Under a motion platform's table, each pair of leg joints sits between two aluminium plates. The outer plate comes off to let a leg in. A large tube joins the plates; two slim distance pieces beside it steady the outer one.
- Datum: the inner plate's face toward the gap. The gap is 96 mm, and both plates are 9.5 mm thick.
- Each plate has a 12 mm reamed hole for the piece, in line with the other.
- The inner end stays fixed for good. The outer end takes an M8 × 20 countersunk screw, flush with the outer plate's far face; its cone reaches 5 mm deep.
- The piece must stand 5 kN of push or pull, should it ever carry a leg's whole side thrust.
- Weight counts, as it moves with the table.
- 60 are needed each year.

The piece sets a distance, so the dimension that counts is the 96 mm between its shoulders. It is turned from 18 mm bright bar in 6061-T6, which can be welded to the inner plate.

A spigot at each end, 11.96 mm across and 4 mm long, centres the bar in the reamed holes. In the outer plate the spigot stops 5.5 mm below the far face, half a millimetre short of the screw's cone, so the cone stays clear of the spigot. But such a screw may lack full thread for three pitches, 3.75 mm, below its cone. If the thread began at the spigot's end, up to 3.2 mm of that would enter it and could jam there before the plate is tight on the shoulder. So the first 4 mm of the hole are bored out to 8.5 mm, which leaves the spigot a wall of 1.7 mm.

The M8 thread ends 17 mm deep, and the screw reaches 14.5 mm into the hole. Below the bored mouth, 10.5 mm of grip is left, 1.3 times the screw's diameter, which is still ample for 5 kN in this aluminium. In a pull the solid spigot at the inner end is the weakest place: 5,000 / 112 = 45 MPa.

CAD program (CadQuery, mm):

```python
"""Head bar."""

import cadquery as cq

EDGE = 0.5  # lead-in on turned edges and bores
FIT = 0.04  # play of a pilot, taken off the spigot
PITCH = {3: 0.5, 4: 0.7, 5: 0.8, 6: 1, 8: 1.25, 10: 1.5, 12: 1.75, 16: 2}

NODE_GAP = 96
BAR_D, BAR_SPIGOT_D, BAR_SPIGOT_L, BAR_THREAD = 18, 12, 4, 17
BAR_MOUTH_D = 8.5  # clears the screw where it may lack full thread, over the spigot's length


def tapped(body, size, depth):
    """A blind tapped hole in the top of the body, drilled three pitches deeper than its thread."""
    return (
        body.faces(">Z").workplane(origin=(0, 0, 0))
        .hole(size, depth)
        .faces(">Z").workplane(origin=(0, 0, 0))
        .hole(size - PITCH[size], depth + 3 * PITCH[size])
    )


def make_head_bar():
    spigots = (
        cq.Workplane("XY", origin=(0, 0, -BAR_SPIGOT_L))
        .circle((BAR_SPIGOT_D - FIT) / 2)
        .extrude(NODE_GAP + 2 * BAR_SPIGOT_L)
        .edges("%CIRCLE")
        .chamfer(EDGE)
    )
    bar = (
        cq.Workplane("XY")
        .circle(BAR_D / 2)
        .extrude(NODE_GAP)
        .edges("%CIRCLE")
        .chamfer(EDGE)
        .union(spigots)
    )
    bar = tapped(bar, 8, BAR_THREAD)
    return bar.faces(">Z").workplane(origin=(0, 0, 0)).hole(BAR_MOUTH_D, BAR_SPIGOT_L)


result = make_head_bar()
```
